When an outdoor circuit breaker closes, a rod comes out of the end of its box and bars a disconnector. This piece couples the rod to a swinging crank inside.

- Crank: two cheeks, 11 mm apart, with a 10 mm pin across them. The pin swings on a radius of 100 mm, about 7° to either side of its lowest point. It so moves 25 mm sideways and rises 0.8 mm.
- Rod: 8 mm, horizontal, level with the pin's lowest point. It slides in a bush in the end wall and must not tilt. Its end has an M6 thread 10 mm long, and its shoulder lies 36 mm from the pin.
- Another bar runs between the same cheeks, from 29 mm below the pin.
- Load: the friction of the rod's seal, and the inertia of the rod, about 65 g, as springs throw the crank over.
- Life: 10,000 operations, greased, inside the box, down to −40 °C.
- 1,200 a year are needed.

The pin moves on an arc and the rod in a straight line, so a round hole would tilt the rod in its bush and could jam it. The eye therefore has an upright slot, 10.2 mm wide and 12.7 mm high. It lets the pin rise its 0.8 mm and still drives the rod both ways with little play.

The load is small: even a jerk of 100 g on eye and rod, 0.13 kg together, is 130 N, or 1.4 MPa in the steel above and below the slot. So plain S235 plate is enough, laser-cut and zinc plated. The slot is milled, because the pin slides on its sides.

The plate is 10 mm thick. That leaves 0.5 mm to each cheek, and the cheeks keep the eye from turning on the rod's thread. It also leaves 2 mm of steel on either side of the M6 hole in its end. The thread is 12 mm deep, so the rod's 10 mm screw home against their shoulder. They go in with medium thread lock, since the round rod could turn in its bush and work out of the eye. At 22 mm high, the eye stays well above the bar below it.

The model, in build123d:

```python
"""Interlock eye. The origin is the middle of the pin at its lowest point; y is up, and the rod screws in from -x."""

import math
from build123d import *

PITCHES = {3: 0.5, 4: 0.7, 5: 0.8, 6: 1, 8: 1.25, 10: 1.5, 12: 1.75}
PIN_D = 10
EYE_R = 11
LINK_T = 10
INTERLOCK_EYE_L = 36
INTERLOCK_THREAD_L = 10
INTERLOCK_THREAD = 6
INTERLOCK_SLOT = (2.5, PIN_D + 0.2)


def corners_of(sketch, points):
    return [vertex for vertex in sketch.vertices() if any(math.dist((vertex.X, vertex.Y), point) < 0.001 for point in points)]


def outline(*corners, plane=Plane.XY):
    """A face through the corners; a third number rounds that corner."""
    with BuildSketch(plane) as sketch:
        Polygon(*[corner[:2] for corner in corners], align=None)
        for radius in sorted({corner[2] for corner in corners if len(corner) > 2}):
            fillet(corners_of(sketch, [corner[:2] for corner in corners if corner[2:] == (radius,)]), radius)
    return sketch.sketch


def profile(*corners):
    """Half a section, as (radius, z), to revolve about z."""
    return outline(*corners, plane=Plane.XZ)


def tapped(d, depth):
    """The room of a blind tapped hole down from z = 0: thread, three pitches of core hole, drill point."""
    core, floor = (d - PITCHES[d]) / 2, -depth - 3 * PITCHES[d]
    with BuildPart() as room:
        revolve(profile((0, 0), (d / 2, 0), (d / 2, -depth), (core, -depth), (core, floor), (0, floor - 0.6 * core)), Axis.Z)
    return room.part


with BuildPart() as eye:
    extrude(outline((-INTERLOCK_EYE_L, -EYE_R, 1), (EYE_R, -EYE_R, 6), (EYE_R, EYE_R, 6), (-INTERLOCK_EYE_L, EYE_R, 1)), LINK_T / 2, both=True)
    with BuildSketch():
        SlotCenterToCenter(*INTERLOCK_SLOT, rotation=90)
    extrude(amount=LINK_T, both=True, mode=Mode.SUBTRACT)
    with Locations(Pos(-INTERLOCK_EYE_L, 0) * Rot(0, -90, 0)):
        add(tapped(INTERLOCK_THREAD, INTERLOCK_THREAD_L + 2), mode=Mode.SUBTRACT)

result = eye.part
```
